- Takes up the tolerances between a pump's rod and its diaphragm, so that the plate on the diaphragm stops 0.4 mm below the chamber's roof, within 0.05 mm.
- With motor, casing and rod assembled, the assembler turns the crank to the top of the stroke and measures how far the rod's face lies below the casing's top face, where the head will sit. This takes in the motor's shaft height, which varies by 0.1 mm either way. Each plate and head is measured too. The space to fill comes out between 0.2 and 0.8 mm.
- Below: the rod's flat face, 58 mm across, with an M6 screw on its axis.
- Above: the diaphragm's rubber middle, 14.4 mm hole, flat out to 57 mm. Its sealing beads make it 3.8 mm thick, and it must close to 3.0 mm.
- Through that hole comes the plate's metal boss, 13.7 mm across and 3 mm long, which the screw clamps hard onto this part.
- Load: 520 N, once a turn at 1,450 rpm.
- Each pump needs two, so 6,000 a year over all sizes.

Casting and machining can't hold the plate's height within 0.05 mm, but a part picked after measuring can. Thicknesses from 0.2 to 0.8 mm in steps of 0.1 would use up the whole 0.05 mm by rounding alone. Steps of 0.05, which make 13 sizes, leave at most 0.025 mm of rounding error and keep the other 0.025 mm for the strip and the measuring. The assembler checks each part with a micrometer when picking it, so that the strip's own tolerance is counted. The middle size is 0.5 mm.

It covers the rod's full face, 58 mm, and not just the area under the boss. Rubber and boss then stand on the same surface, and the rubber always closes from 3.8 to 3.0 mm, a squeeze of 21%. A small washer under the boss alone would lift the plate and leave the rubber a taller gap: with 0.8 mm the gap would be 3.8 mm and the squeeze nothing.

The hole is 6.4 mm, which clears the M6 screw and leaves the boss a full ring of metal to land on.

Stainless 304 strip comes in even thicknesses and doesn't creep under the clamped boss as a plastic would. Every size has the same flat outline, which suits stamping. Tumbling removes the burr, which would otherwise add to the thickness.

The part in CadQuery (millimetres):

```python
"""Rod shim."""

import cadquery as cq

SHIM_D, SHIM_HOLE, SHIM_T = 58, 6.4, 0.5  # picked from 0.2 to 0.8 thick, to set the top gap within 0.05

result = (
    cq.Workplane("XY")
    .circle(SHIM_D / 2)
    .circle(SHIM_HOLE / 2)
    .extrude(SHIM_T)
)
```
